Lower front shell of a hydrogen drone, and the front inlet for its cooling air. Coordinates: x from the centreline, y negative toward the nose, z from the ground.

It has to:
- continue the body's given surface forward from the belly, which ends at y = -188, and meet a cheek on each side;
- hold a grille with a face of 89.6 x 61.6 mm, centred at z = 421 and bonded from inside, and let more air in at the sides;
- take four 2.9 mm tapping screws from behind, at (±61, -308, 468) and (±80, -203, 346);
- catch the hooked front of the top cover, 24 mm wide, at y = -329, z = 476;
- let two 6 mm vent pipes out at the bottom, at (-20, -281) and (24, -305). They come down blind with the gas cylinder and may be 4 mm out of place.

Outdoor use, 120 a year.

Inlet, hook, screw bosses and pipe guides all sit inside one closed, curved shell. A formed sheet could not carry them without many bonded pieces, so the nose is sintered in PA12 and painted. The skin is 1.5 mm.

A chin stands out from the body's surface and holds the 90 x 62 mm intake, which leaves 0.2 mm round the grille. Two slots, 8 mm high, in each side of the chin let in more air.

The cover's hook catches under a ledge 32 mm wide and 2 mm thick. Four 7 mm bosses have 2.3 mm pilot holes, 9 mm deep, that open to the rear, so the screws go in from inside and stay hidden.

Each vent pipe is met by a funnel that narrows from 15 to 7 mm. A 6 mm pipe can arrive 4.5 mm off centre and still find its way out as the cylinder is lowered.

The part in CadQuery (millimetres):

```python
"""Nose."""

import math
import cadquery as cq


def sin(angle):
    return math.sin(math.radians(angle))


def cos(angle):
    return math.cos(math.radians(angle))


def tan(angle):
    return math.tan(math.radians(angle))


TAPPING_PILOT = 2.3
DRAFT = 1
ARM_Z = 480
HULL_ROWS = [
    (299, 168, (34, 164), (58, 151), (82, 133), (108, 112), (140, 78), (152, 40), 153),  # flat bottom
    (305, 200, (38, 195), (65, 177), (92, 152), (124, 126), (171, 88), (186, 46), 187),
    (319, 234, (41, 227), (70, 203), (98, 168), (135, 138), (191, 96), (205, 50), 205),
    (343, 268, (43, 260), (75, 231), (106, 186), (145, 151), (202, 103), (213, 54), 213),
    (375, 294, (45, 286), (79, 255), (112, 201), (150, 161), (206, 107), (216, 54), 216),
    (410, 311, (46, 303), (82, 271), (118, 212), (155, 167), (208, 110), (220, 54), 220),
    (436, 321, (47, 313), (85, 279), (123, 220), (159, 172), (210, 113), (229, 54), 235),
    (453, 329, (48, 321), (88, 285), (129, 227), (164, 176), (212, 115), (244, 52), 263),
    (467, 335, (50, 327), (93, 291), (135, 235), (169, 180), (214, 117), (254, 52), 281),
    (ARM_Z, 339, (51, 331), (96, 295), (138, 239), (171, 182), (215, 118), (258, 52), 288),
    (492, 335, (50, 327), (94, 291), (136, 235), (166, 177), (208, 115), (251, 50), 281),
    (503, 325, (49, 317), (90, 283), (131, 226), (157, 168), (191, 108), (233, 48), 262),
    (514, 309, (47, 301), (84, 270), (117, 212), (138, 156), (162, 100), (200, 44), 224),
    (526, 285, (45, 277), (77, 249), (101, 194), (116, 142), (131, 90), (153, 39), 166),
    (540, 246, (39, 238), (67, 210), (86, 168), (97, 124), (105, 80), (113, 35), 117),
    (553, 196, (32, 188), (56, 165), (72, 132), (82, 98), (89, 63), (93, 28), 94),
    (565, 132, (23, 126), (40, 110), (52, 88), (60, 65), (64, 42), (67, 19), 68),
    (573, 66, (12, 63), (21, 55), (27, 44), (31, 33), (34, 21), (35, 10), 36),
    (575, 22, (4, 21), (7, 18), (9, 15), (10, 11), (11, 7), (12, 3), 12),
]
TAIL = 0.96  # the tail is a shorter copy of the nose
BELLY_Z = HULL_ROWS[0][0]
BELLY = -1
SKIN = 1.5
SEAM = 0.4
NOSE_END = -188
CHEEK_LOW, CHEEK_SLOPE = 349, 39  # the cheek's lower edge rises from here toward the nose
CHEEK_FRONT = [(78, -283, 426), (68, -321, ARM_Z)]  # the ends of its front edge, which is cut square to the skin and butts on the nose
SNOUT = [(-328, 102, 384, 460, 7), (-200, 184, 338, 463, 28)]  # y, width, bottom, top, corner radius
INTAKE_W = 90
INTAKE_H = 62
INTAKE_Z = 421
NOSE_SCREWS = [(61, -308, 468), (80, -203, 346)]
NOSE_BOSS = 7
GILLS, GILL_H = [((-304, 392), (-253, 390)), ((-284, 377), (-236, 361))], 8
LEDGE_Y = -329
LEDGE_Z = 476
LEDGE_T = 2
TANK_FRONT = -272
VALVE_L = 18
REGULATOR_D = 30
REGULATOR_Y = TANK_FRONT - VALVE_L - REGULATOR_D / 2
VENT_PIPE_D = 6
VENT_PIPE_L = 70
VENT_PIPE_SEAT = 8
RELIEFS = {"valve": (-20, TANK_FRONT - VALVE_L / 2, 420), "regulator": (24, REGULATOR_Y, 434)}  # the mouths of the relief devices; a pipe leads each out under the chin


def mirrored(points):
    """A half outline and its mirror image across x = 0."""
    return [*points, *((-x, *rest) for x, *rest in points[::-1] if x)]


def peg(plane, at, diameter, length):
    return cq.Workplane(plane, origin=at).circle(diameter / 2).extrude(length)


def ring(points):
    return cq.Edge.makeSpline(points, periodic=True, parameters=list(range(len(points) + 1)))


def level(row):
    z, nose, *between, side = row
    quarter = [(0, nose), *between, (side, 0)]
    half = [(x, y * (TAIL if k < 3 else 1)) for k, (x, y) in enumerate(quarter)] + [(x, -y) for x, y in quarter[-2::-1]]
    return [cq.Vector(x, y, z) for x, y in mirrored(half)]


def hull(way, depth=0.0, count=22):
    """The back or the belly, lofted from the chine through level sections that lie depth under the outside."""
    levels = [level(row) for row in HULL_ROWS[::way] if (row[0] - ARM_Z) * way >= 0]
    steps = [sum((q - p).Length for p, q in zip(a, b)) / len(a) for a, b in zip(levels, levels[1:])]
    run = [sum(steps[:k]) for k in range(len(levels))]
    ribs = [cq.Edge.makeSpline(list(rib), parameters=run) for rib in zip(*levels)]
    sections = []
    for k in range(count):
        at = run[-1] * k / (count - 1)
        points = [rib.positionAt(at, mode="parameter") for rib in ribs]
        along = ring(points)
        rise = [rib.tangentAt(at, mode="parameter") * way if k else cq.Vector(0, 0, 1) for rib in ribs]
        inward = [
            along.tangentAt(j, mode="parameter").cross(up).normalized() if k < count - 1 else cq.Vector(0, 0, -way)
            for j, up in enumerate(rise)
        ]
        sections.append(cq.Wire.assembleEdges([ring([p + n * depth for p, n in zip(points, inward)])]))
    return cq.Workplane(obj=cq.Solid.makeLoft(sections))


def cheek_wedge(grow):
    """What lies above the cheek's lower edge, behind its front edge and ahead of the belly."""
    reach, low = 170, CHEEK_LOW - grow / cos(CHEEK_SLOPE)
    side = (
        cq.Workplane("YZ")
        .polyline([
            (NOSE_END + grow, low - grow * tan(CHEEK_SLOPE)),
            (NOSE_END + grow, low + reach * tan(CHEEK_SLOPE)),
            (NOSE_END - reach, low + reach * tan(CHEEK_SLOPE)),
        ])
        .close()
        .extrude(250)
    )
    knee, top = (cq.Vector(*p) for p in CHEEK_FRONT)
    front = cq.Plane(origin=knee, normal=(top - knee).cross(cq.Vector(cos(300), sin(300), 0)))
    behind = cq.Workplane(front).workplane(offset=-grow).rect(1000, 1000).extrude(1000)
    return side.intersect(behind)


def section(y, z, width, height, radius):
    """A rounded rectangle to place on the XZ plane."""
    return cq.Sketch().rect(width, height).vertices().fillet(radius).moved(cq.Location(cq.Vector(0, z, -y)))


def snout(wall):
    """The intake's chin, or its inside."""
    sections = [
        section(y + (0 if k else wall), (low + high) / 2, width - 2 * wall, high - low - 2 * wall, radius - wall)
        for k, (y, width, low, high, radius) in enumerate(SNOUT)
    ]
    return cq.Workplane("XZ").placeSketch(*sections).loft()


def intake():
    y, flare = SNOUT[0][0] + 2 * SKIN, 12 * tan(DRAFT)
    return (
        cq.Workplane("XZ")
        .placeSketch(
            section(y, INTAKE_Z, INTAKE_W, INTAKE_H, 3),
            section(y - 12, INTAKE_Z, INTAKE_W + 2 * flare, INTAKE_H + 2 * flare, 3 + flare),
        )
        .loft()
    )


def gills(side):
    """The slots in one side of the chin."""
    return [
        cq.Workplane("YZ", origin=(side * 46, 0, 0))
        .pushPoints([((a[0] + b[0]) / 2, (a[1] + b[1]) / 2)])
        .slot2D(math.dist(a, b) + GILL_H, GILL_H, math.degrees(math.atan2(b[1] - a[1], b[0] - a[0])))
        .extrude(side * 100)
        for a, b in GILLS
    ]


def vent_mouths():
    return [(x, y, z + VENT_PIPE_SEAT - VENT_PIPE_L) for x, y, z in RELIEFS.values()]


def funnel(at):
    r = VENT_PIPE_D / 2
    return (
        cq.Workplane("XZ", origin=at)
        .polyline([(0, -5), (r + 2, -5), (r + 2, 8), (r + 6, 14), (r + 4.5, 14), (r + 0.5, 8), (0, 8)])
        .close()
        .revolve(360, (0, 0, 0), (0, 1, 0))
    )


def make_nose():
    half_hull = hull(BELLY, SKIN / 2)
    flare = 12 * tan(DRAFT)
    ledge = (  # the cover's tongue hooks under it
        cq.Workplane("XZ", origin=(0, LEDGE_Y, LEDGE_Z - LEDGE_T / 2))
        .rect(32, LEDGE_T)
        .workplane(offset=12)
        .rect(32 + 2 * flare, LEDGE_T + 2 * flare)
        .loft()
        .intersect(half_hull)
    )

    half_wall = half_hull.union(snout(SKIN / 2))
    bosses = cq.Workplane()  # for its screws, and funnels that guide the vent pipes
    for at in mirrored(NOSE_SCREWS):
        bosses = bosses.union(peg("XZ", at, NOSE_BOSS, 40).cut(peg("XZ", at, TAPPING_PILOT, 9)))
    for at in vent_mouths():
        bosses = bosses.union(funnel(at))
    bosses = bosses.intersect(half_wall)

    front = (
        cq.Workplane()
        .box(400, NOSE_END - SEAM + 350, ARM_Z - SEAM / 2 - BELLY_Z, centered=False)
        .translate((-200, -350, BELLY_Z))
    )
    under_cheek = cheek_wedge(SEAM)
    nose = (
        hull(BELLY)
        .intersect(front)
        .union(snout(0))
        .cut(under_cheek)
        .cut(under_cheek.mirror("YZ"))
        .cut(hull(BELLY, SKIN))
        .cut(snout(SKIN))
        .union(ledge)
        .union(bosses)
    )
    for opening in [intake(), *gills(1), *gills(-1)]:
        nose = nose.cut(opening)
    for x, y, z in vent_mouths():
        nose = nose.cut(peg("XY", (x, y, z - 5), VENT_PIPE_D + 1, 13))
    return nose


result = make_nose()
```
